The rear of a latching C14 plug wants a soft grip that also protects the cable. 200,000 a year.

Datum: the plug's mouth x = 0, on its axis, latch side up. The outlet's face is at x = 17.

- Rigid skirt: 27.5 x 19.5 mm outside, ending at x = 18.5. Behind it a neck of 22 x 12.8 mm carries a flange of 24.4 x 15.2 mm, x = 20.5 to 22.
- Latch tray: 14 mm wide, from z = 5 to the top surface, to x = 31.3. It must stay open above.
- The wiring is already covered by a PVC core piece, 19.6 x 10.4 mm, from x = 20 to 34, tapering to 11.5 mm wide at x = 39, with dents in it.
- Cable: PVC jacket, 8.2 mm thick.

A finger presses the latch at x = 19 to 23.4 with up to 20 N and needs a rest opposite. The body passes a 100 N cable pull to the skirt. Stay above z = −16 and ahead of x = 87. V0.

Soft PVC, moulded over skirt, core piece and cable, needs no fastener: it fuses with the PVC and locks mechanically on the nylon. The melt closes in front of the skirt's flange, which offers about 60 mm² beside the tray, so 100 N makes some 1.7 MPa. Between x = 39 and 48 the body is fused with the jacket, at 100 N / (π x 8.2 x 9 mm²) = 0.43 MPa.

Outside it continues the skirt's outline, then narrows to a sleeve 15.8 mm thick that ends at x = 59. From x = 48 the sleeve's bore opens from 9.8 to 12.2 mm, to keep a bent cable off a sharp edge. The bell is a straight cone of only 6° a side, so the cable first touches its rim at x = 59, which would be a bare corner if left plain. The rim is therefore rounded inside to 1.5 mm, which leaves a flat end of 0.45 mm on the 1.8 mm wall. Three rows of slots soften the sleeve. A ring core round the cable forms the bell and its rim.

Opposite the latch a wedge stands 3.5 mm out and starts at x = 18.8, clear of the outlet. Three low ribs behind the tray help the thumb pull.

The part in CadQuery (millimetres):

```python
"""Plug body."""

import math
import cadquery as cq

DRAFT, LEAN, PLAY = 0.5, 1, 0.1
CABLE_D = 8.2
PANEL_R = 0.6
PLUG_W = 27.5
PLUG_H = 19.5
PLUG_BEVEL = 5.7
PLUG_R = 3
SKIRT_L = 18.5
LATCH_W = 10
SLIT = 1
PANEL_END = 31.3
TRAY_Z = 5
FLOOR_END, SPIGOT_END, SPIGOT_W, SPIGOT_H, SPIGOT_BEVEL, SPIGOT_R, SPIGOT_WALL, KEY_L = 20, 22, 19.6, 10.4, 2.5, 1.5, 1.2, 1.5
INNER_END, INNER_TIP, PLUG_JACKET_X = 39, 11.5, 35
STUB_X, STUB_L, STUB_H = 31.5, 3, 2  # the inner mould's gate
DENT_X, DENT_END, DENT_W, DENT_Y, DENT_FLOOR = 23.5, 29.5, 2.9, 8.5, 1.2
DOME_ROWS = [(34, PLUG_W, PLUG_H, PLUG_BEVEL, PLUG_R), (36.5, 26.4, 19.4, 5.7, 3.6), (39, 22.8, 18.7, 5.4, 5), (41.5, 16.6, 16.4, 4.6, 7)]
DOME_X, DOME_END = DOME_ROWS[0][0], DOME_ROWS[-1][0]
SLEEVE_D, SLEEVE_END, BELL_X, BELL_D, BELL_MOUTH, BELL_EDGE = 15.8, 59, 48, 9.8, 12.2, 1.5
VENT_X, VENT_PITCH, VENT_ROWS, VENT_L, VENT_FLOOR_D, SPINE_W = 45, 4.2, 3, 2.1, 13.4, 2
THUMB_RIBS, THUMB_L, THUMB_W, THUMB_H = (32.5, 35, 37.5), 1.2, 10, 0.4
SEAM_D, SEAM_H = 0.2, 0.03
LUG_L, LUG_W, LUG_H, LUG_CREST = 11, 10, 3.5, 2


def mirrored(half):
    return [*half, *[(-y, z) for y, z in reversed(half)]]


def keyed(x, w, h, bevel, r, lean=0):
    """The IEC outline across the axis, bevelled on the earth side; its sides may lean in from z = 0."""
    slope = math.tan(math.radians(lean))
    half = [(w / 2 - slope * h / 2, -h / 2), (w / 2, 0), (w / 2 - slope * (h / 2 - bevel), h / 2 - bevel), (w / 2 - bevel, h / 2)]
    wire = cq.Wire.makePolygon([cq.Vector(x, y, z) for y, z in mirrored(half)], close=True)
    outline = cq.Face.makeFromWires(wire)
    return outline.fillet2D(r, [v for v in outline.Vertices() if abs(v.Center().z) > PLAY])


def lofted(sections, ruled=False):
    return cq.Workplane(obj=cq.Solid.makeLoft([s.outerWire() for s in sections], ruled))


def block(x0, x1, w, z0, z1, y=0, draft=DRAFT):
    """A block that has its sizes at z0 and narrows toward z1."""
    return cq.Workplane("XY", origin=((x0 + x1) / 2, y, z0)).rect(x1 - x0, w).extrude(z1 - z0, taper=draft)


def pocket(x0, x1, w, z0, z1, y, draft):
    """A block that has its sizes at z0 and widens toward z1, with sharp corners."""
    growth = 2 * abs(z1 - z0) * math.tan(math.radians(draft))
    return (
        cq.Workplane("XY", origin=((x0 + x1) / 2, y, z0))
        .rect(x1 - x0, w)
        .workplane(offset=z1 - z0)
        .rect(x1 - x0 + growth, w + growth)
        .loft()
    )


def rod(x0, x1, d, y=0):
    return cq.Workplane("YZ", origin=(x0, y, 0)).circle(d / 2).extrude(x1 - x0)


def spigot_section(x, grow=0):
    return keyed(x, SPIGOT_W + 2 * grow, SPIGOT_H + 2 * grow, SPIGOT_BEVEL + grow, SPIGOT_R + grow / 2, LEAN)


def spigot():
    """The skirt's neck and flange, on which the plug body is keyed."""
    neck = cq.Workplane("YZ").add(spigot_section(SKIRT_L, SPIGOT_WALL)).extrude(SPIGOT_END - SKIRT_L)
    flange = cq.Workplane("YZ").add(spigot_section(SPIGOT_END - KEY_L, 2 * SPIGOT_WALL)).extrude(KEY_L)
    return neck.union(flange)


def tray():
    """It carries the latch arm's root behind the outlet's face, and keeps the plug body's melt from the arm."""
    return block(SKIRT_L - PLAY, PANEL_END, LATCH_W + 4 * SLIT, TRAY_Z, PLUG_H / 2)


def inner_form():
    form = lofted(
        [spigot_section(FLOOR_END), spigot_section(DOME_X), keyed(INNER_END, INNER_TIP, SPIGOT_H, SPIGOT_BEVEL, SPIGOT_R, LEAN)],
        ruled=True,
    )
    for y, side in ((DENT_Y, 1), (-DENT_Y, 1), (0, -1)):  # dents beside the cores, in which the plug body is keyed
        form = form.cut(pocket(DENT_X, DENT_END, DENT_W, side * DENT_FLOOR, side * SPIGOT_H, y, LEAN))
    return form


def gate_stub():
    """What stays of the inner mould's gate; the plug body closes over it."""
    return block(STUB_X - STUB_L / 2 - PLAY, STUB_X + STUB_L / 2 + PLAY, 4 * PLAY, -PLAY, STUB_H + PLAY, SPIGOT_W / 2, draft=0)


def bell_mouth():
    return cq.Workplane(
        obj=cq.Solid.makeCone(BELL_D / 2, BELL_MOUTH / 2, SLEEVE_END - BELL_X, cq.Vector(BELL_X, 0, 0), cq.Vector(1, 0, 0))
    )


top = PLUG_H / 2

# four to a row between the spines; the first row is blind
vents = cq.Workplane("XY")
for x in (VENT_X + k * VENT_PITCH for k in range(VENT_ROWS)):
    for side in (1, -1):
        vents = vents.union(pocket(x, x + VENT_L, SLEEVE_D / 2, SPINE_W / 2, top, side * (SPINE_W / 2 + SLEEVE_D / 4), DRAFT))
vents = vents.mirror("XY", union=True).cut(rod(DOME_END, BELL_X, VENT_FLOOR_D))

body = (
    cq.Workplane("YZ")
    .add(keyed(SKIRT_L, PLUG_W, PLUG_H, PLUG_BEVEL, PLUG_R, LEAN))
    .extrude(DOME_X - SKIRT_L)
    .union(lofted([keyed(*row, LEAN) for row in DOME_ROWS]))
    .union(rod(DOME_END, SLEEVE_END, SLEEVE_D))
)
for x0, x1, w in ((SKIRT_L, DOME_X - PLAY, PLUG_W), (DOME_END, SLEEVE_END, SLEEVE_D)):  # seam along the mould's parting
    for side in (1, -1):
        body = body.union(rod(x0, x1, SEAM_D, side * ((w - SEAM_D) / 2 + SEAM_H)))
for x in THUMB_RIBS:
    body = body.union(block(x - THUMB_L / 2, x + THUMB_L / 2, THUMB_W, top - 2, top + THUMB_H))

# a rest for the finger, opposite the latch
lug = (
    cq.Workplane("XZ")
    .polyline([(SKIRT_L + 3 * PLAY, -top), (SKIRT_L + 5 * PLAY, -top - LUG_H), (SKIRT_L + LUG_CREST, -top - LUG_H), (SKIRT_L + LUG_L, -top)])
    .close()
    .extrude(LUG_W / 2, both=True)
    .edges("|Y")
    .edges("<Z")
    .fillet(PANEL_R)
)
body = body.union(lug)

for room in (vents, bell_mouth(), spigot(), tray(), inner_form(), gate_stub(), rod(PLUG_JACKET_X, SLEEVE_END, CABLE_D)):
    body = body.cut(room)

# the bell's rim is round, as a bent cable touches it first
result = body.faces(">X").edges(cq.NearestToPointSelector((SLEEVE_END, 0, 0))).fillet(BELL_EDGE)
```
